Before pumping, the user of a 20 t press sets the jack's reach by hand with this part, which stands between the ram and a thrust plate above. From the ram's top face, the ram has a 37 mm wide mouth 10 mm deep, then an M36 x 3 thread down to 107 mm. A 4 mm stop pin reaches into the mouth 6 mm down, its inner end 15.25 mm from the axis. Run right in, the part fills the 20 mm between ram and plate; its head sits in a ring of 55 mm bore that hangs 10 mm below the plate. It must extend by at least 50 mm and carry 196 kN at any setting. Return springs, less the weight that they lift, press it against the plate with about 350 to 620 N while it is turned. Build quantity: 3,000 a year.

One turned piece combines screw and saddle. The saddle is 20 mm high and 52 in diameter, 1.5 mm clear of the ring all round. Below the ring, 10 mm stay in reach: a 5 mm cross hole there takes a bar, since the springs' push makes it stiff to turn.

Under the saddle, a 30 mm neck clears the stop pin by 0.25 mm. It is 68 mm long; the thread's upper end meets the pin's underside, 8 mm down, after 60 mm of extension. There, 35 of the 37 mm of thread are still in the ram.

The neck is the weakest section: 196,000 / 707 = 277 MPa. If half the thread's pitch cylinder carries the shear, that is about 105 MPa. Pre-hardened 42CrMo4 takes both without hardening after threading. The end stops 2 mm short of the ram's last thread.

The model, in CadQuery:

```python
"""Extension screw."""

import cadquery as cq

JACK_H = 249
RAM_TOP = 229
SCREW_D = 36
SCREW_L = 105
EXTENSION = 60
SADDLE_D, SADDLE_H = 52, JACK_H - RAM_TOP
TOMMY_D = 5
TOMMY_Z = 5
STOP_D = 4
STOP_DROP = 6
NECK_D, NECK_L = 30, STOP_DROP + STOP_D / 2 + EXTENSION

screw = (
    cq.Workplane("XY")
    .circle(SADDLE_D / 2)
    .extrude(SADDLE_H)
    .faces("<Z")
    .workplane()
    .circle(NECK_D / 2)
    .extrude(NECK_L)
    .faces("<Z")
    .workplane()
    .circle(SCREW_D / 2)  # M36 x 3
    .extrude(SCREW_L - NECK_L)
)
screw = screw.faces(">Z").edges().chamfer(1)
screw = screw.faces("<Z").edges().chamfer(2)

tommy_hole = (
    cq.Workplane("XZ")
    .center(0, TOMMY_Z)
    .circle(TOMMY_D / 2)
    .extrude(SADDLE_D, both=True)
)

result = screw.cut(tommy_hole)
```
